- The white upper cover of a guide robot's round base. It closes the step between a scanner slot and the platform on which the figure stands.
- Datum: the robot's axis, heights from the floor.
- Deck below: top face at 214 mm, radius 235 mm, free to be tapped.
- Scanner slot: nothing of the cover below 210 mm. The drum under the slot has a radius of 247.5 mm at its top.
- A red ring, radius 192.5 to 204 mm, and a foam seal just inside it lie on the cover at 237 mm. The platform on the seal hides all within.
- Two leg columns with feet, all within a radius of 110 mm, already stand when the cover is lowered.
- Two flush red marks, 38 degrees each side of straight ahead: radius 216.5 to 226.5 mm, 44 mm long inside and 32 mm outside.
- Hands and cleaning cloths touch it. 100 a year.

A shallow dish half a metre across, 100 times a year, suits vacuum forming: 3 mm ABS over one tool, then routing and white paint. The form widens downward all the way, so it leaves the tool freely.

The rim has the drum's radius of 247.5 mm and ends at 210 mm, the slot's upper edge. From there the cover rises 27 mm to a flat at 237 mm that carries ring and seal.

A routed opening of 168 mm radius passes the columns with room to spare. Six screws sit on a 180 mm radius, where the platform hides them, and 9 mm of material stays between their holes and the opening. They go into 20 mm spacers on the deck, which meet the roof's underside at 234 mm.

The red marks are separate pieces set into routed openings, which gives a sharper edge than masking. A line 1 mm wide and 0.8 mm deep runs round the slope at a radius of 215 mm.

The part in FreeCAD (millimetres):

```python
"""Base cover. z = 0 is its lower edge, 210 mm above the floor; straight ahead is -y."""

import math
import FreeCAD as App
import Part
from FreeCAD import Vector

SIDES = (1, -1)


def polar(r, degrees):
    """A point at that angle from straight ahead."""
    return r * math.sin(math.radians(degrees)), -r * math.cos(math.radians(degrees))


CLEAR = {2.5: 2.9, 2.9: 3.2, 3: 3.4, 3.5: 3.9, 4: 4.5, 5: 5.5, 6: 6.6, 8: 8.4}  # clearance holes
BASE_WALL = 3
COVER_Z = 210
RING_Z = 237
COVER_H = RING_Z - COVER_Z
COVER = ((247.5, 0, 0), (247, 7.5, 6), (230, 16, 100), (205, COVER_H, 10), (0, COVER_H, 0))
COVER_OPENING_R, COVER_SEAM_R, COVER_SEAM = 168, 215, (1, 0.8)
TAB_ANGLE, TAB_R, TAB_LONG, TAB_SHORT = 38, (216.5, 226.5), 44, 32
COVER_SPACERS = [polar(180, 30 + 60 * k) for k in range(6)]


def outline(points):
    """A face from corners (x, y) or (x, y, radius)."""
    corners = [Vector(p[0], p[1], 0) for p in points]
    radii = [p[2] if len(p) > 2 else 0 for p in points]
    arcs, ends = [], []
    for i, (corner, radius) in enumerate(zip(corners, radii)):
        if not radius:
            arcs.append(None)
            ends.append((corner, corner))
            continue
        back = (corners[i - 1] - corner).normalize()
        ahead = (corners[(i + 1) % len(corners)] - corner).normalize()
        half = back.getAngle(ahead) / 2
        start = corner + back * (radius / math.tan(half))
        end = corner + ahead * (radius / math.tan(half))
        middle = corner + (back + ahead).normalize() * (radius / math.sin(half) - radius)
        arcs.append(Part.Arc(start, middle, end).toShape())
        ends.append((start, end))
    edges = []
    for i, arc in enumerate(arcs):
        if arc:
            edges.append(arc)
        edges.append(Part.LineSegment(ends[i][1], ends[(i + 1) % len(ends)][0]).toShape())
    return Part.Face(Part.Wire(edges))


def turned(points):
    """A solid of revolution about z from corners (radius, z) or (radius, z, corner radius)."""
    face = outline(points)
    face.rotate(Vector(0, 0, 0), Vector(1, 0, 0), 90)
    return face.revolve(Vector(0, 0, 0), Vector(0, 0, 1), 360)


def beside(path, distance):
    """The open path (x, y, radius) moved to its left; the corners keep their centres."""
    ways = [Vector(b[0] - a[0], b[1] - a[1], 0).normalize() for a, b in zip(path, path[1:])]
    moved = []
    for (x, y, radius), before, after in zip(path, [ways[0], *ways], [*ways, ways[-1]]):
        out = Vector(-before.y - after.y, before.x + after.x, 0) * (distance / (1 + before.dot(after)))
        moved.append((x + out.x, y + out.y, radius and radius - math.copysign(1, before.cross(after).z) * distance))
    return moved


def dish(profile, wall=0.0):
    """The solid inside a round shell's profile, or the room that a wall leaves in it."""
    points = beside(profile, wall) if wall else list(profile)
    rim = profile[0][1] - (1 if wall else 0)
    return turned([(0, rim), (points[0][0], rim), *points[1:]])


def tab_outline():
    """A red tab seen from above, straight ahead of the axis."""
    inner, outer = TAB_R
    corner = 1.6
    long, short = TAB_LONG / 2, TAB_SHORT / 2
    return outline([(-long, -inner, corner), (-short, -outer, corner), (short, -outer, corner), (long, -inner, corner)])


def cover_height(r):
    """Height of the cover's upper slope at a radius."""
    (r0, z0, _), (r1, z1, _) = COVER[2:4]
    return z0 + (z1 - z0) * (r - r0) / (r1 - r0)


COVER_SEAM_Z = cover_height(COVER_SEAM_R) - COVER_SEAM[1]

part = dish(COVER).cut(dish(COVER, BASE_WALL))

part = part.cut(Part.makeCylinder(COVER_OPENING_R, COVER_H))
for x, y in COVER_SPACERS:
    part = part.cut(Part.makeCylinder(CLEAR[5] / 2, COVER_H, Vector(x, y, 0)))
tab = tab_outline().extrude(Vector(0, 0, COVER_H))
for s in SIDES:
    part = part.cut(tab.rotated(Vector(0, 0, 0), Vector(0, 0, 1), s * TAB_ANGLE))

# seam round the top
seam_base = Vector(0, 0, COVER_SEAM_Z)
seam = Part.makeCylinder(COVER_SEAM_R + COVER_SEAM[0] / 2, COVER_H, seam_base).cut(
    Part.makeCylinder(COVER_SEAM_R - COVER_SEAM[0] / 2, COVER_H, seam_base)
)
part = part.cut(seam)

result = part.removeSplitter()
Part.show(result)
```
